Our mask aligner's projection lens has two barrels, joined just above the iris. Design the upper one. It keeps five lenses in line and carries the mask stage, an estimated 4 kg. Heights are from the joint face.

- Lower barrel: 110 mm outside, M104 x 1 thread down to −10.5, then a 102 mm bore from −12.5. The iris cam's top is at −17.0.
- Lens stack: 97.98 mm across, from −11.25 to +81.9. The first lens bulges 6.5 mm below it and is 55 mm across where it emerges.
- Clamp ring on the stack: M100 x 1, 7 mm high.
- Index ring: 110.16 mm bore, slid on from above to rest at the joint.
- Mask mount sleeve: M106 x 1, 9 mm of thread, seated at +89.

Lenses and joint may have 0.02 mm of centring play. The room is at 20 to 22 °C. Quantity: 40 a year.

Centring matters far more than strength here, so plain turned fits locate the lenses and the joint, and their threads only pull. The mount sleeve alone is centred by its thread, as the 0.02 mm isn't asked of it. The barrel is turned from aluminium 6061-T6, which is light and turns easily. Its 89 mm body grows 89 × 23e-6 = 2 µm per °C.

- **Joint:** a pilot finish-turned to 101.98 mm centres it in the 102 mm bore, and the shoulder of the 110 mm body sets height and squareness. The pilot ends 0.2 mm above the iris cam.
- **Lens bore:** finish-turned to 98 mm right down to its seat, where a hone could not run out, so the stack has 0.02 mm of play. It stands on a ledge at −11.25, whose 72 mm opening lets the first lens bulge through.
- **Upper end:** M100 x 1 inside takes the clamp ring, and M106 x 1 outside takes the mount sleeve, which seats on the body's shoulder.
- **Outside:** plain 110 mm all the way, so the index ring slides down to the joint.

The wall is 6 mm in the body and 2.25 mm at the thread grooves. There the stage's weight gives an average of only 39 N / 720 mm² = 0.05 MPa.

The part in FreeCAD (millimetres):

```python
"""Upper barrel. The origin is the centre of the iris; the joint face lies at z = 24.5."""

import FreeCAD as App
import Part
from FreeCAD import Vector
from math import sqrt

FOCAL_Z = 144
STOP_Z = 384
MASK_Z = 620.5
BARREL_D = 110
BARREL_JOINT = 408.5
BARREL_TOP = 497.5
JOINT_THREAD = 104
MOUNT_THREAD = 106

CELL_BORE, PILOT_D, PILOT_TOP, CLOSE_FIT = 98, 102, 12, 0.02  # the bore for the cells, the pilot between the barrels, and the play in both
# the air gap and thickness of each lens, counted up from the middle of the whole projection lens, 1.75 below the origin
GLASSES = {
    "inner fluorite": (8.5, 15),
    "outer fluorite": (0.6, 8.5),
    "light flint": (7.5, 16),
    "crown": (11.5, 5),
    "field": (26, 22.5),
}
FIELD_CLEAR, FIELD_OUTER_R = 94.5, -92.8
FIELD_SAG = FIELD_OUTER_R * (1 - sqrt(1 - (FIELD_CLEAR / 2 / FIELD_OUTER_R) ** 2))
FIELD_RIM = sum(gap + thick for gap, thick in GLASSES.values()) + FIELD_SAG
CELL_FACE = 15
RETAINER_D, LENS_MIDDLE = 100, (FOCAL_Z + MASK_Z) / 2
SEAT_Z = LENS_MIDDLE - STOP_Z + CELL_FACE
RETAINER_Z = LENS_MIDDLE - STOP_Z + FIELD_RIM + 1.5
IRIS_D = 100
IRIS_HALF = 3
LEAF_STEP = 0.35
CAM_T = 2.66
LEAVES = 5
CAM_Z = IRIS_HALF + LEAVES * LEAF_STEP + 0.05


def turned(*profile):
    """Revolves a closed profile of (diameter, z) about the z axis."""
    points = [Vector(d / 2, 0, z) for d, z in profile]
    section = Part.Face(Part.makePolygon(points + points[:1]))
    return section.revolve(Vector(0, 0, 0), Vector(0, 0, 1), 360)


joint, top, pilot, nose = BARREL_JOINT - STOP_Z, BARREL_TOP - STOP_Z, PILOT_D - CLOSE_FIT, CAM_Z + CAM_T + 0.2
end = top + 9
joint_relief, mount_relief = JOINT_THREAD - 1.5, MOUNT_THREAD - 1.5

result = turned(
    (72, 10), (IRIS_D - 3, 10), (IRIS_D - 3, nose),
    # the pilot, with its lead-in
    (pilot - 2 * 0.4, nose), (pilot, nose + 0.4), (pilot, PILOT_TOP + 0.8),
    # the joint thread and the groove in which it runs out
    (JOINT_THREAD, PILOT_TOP + 2), (JOINT_THREAD, joint - 2), (joint_relief, joint - 2), (joint_relief, joint),
    (BARREL_D, joint), (BARREL_D, top - 0.4), (BARREL_D - 0.8, top),
    # the mount thread, with its groove and lead-in
    (mount_relief, top), (mount_relief, top + 2), (MOUNT_THREAD, top + 2),
    (MOUNT_THREAD, end - 0.7), (MOUNT_THREAD - 2 * 0.7, end),
    # the retainer thread and the groove in which it runs out
    (RETAINER_D, end), (RETAINER_D, RETAINER_Z), (RETAINER_D + 0.3, RETAINER_Z), (RETAINER_D + 0.3, RETAINER_Z - 2),
    # the bore and the seat
    (CELL_BORE, RETAINER_Z - 2), (CELL_BORE, SEAT_Z), (72, SEAT_Z),
)
Part.show(result)
```
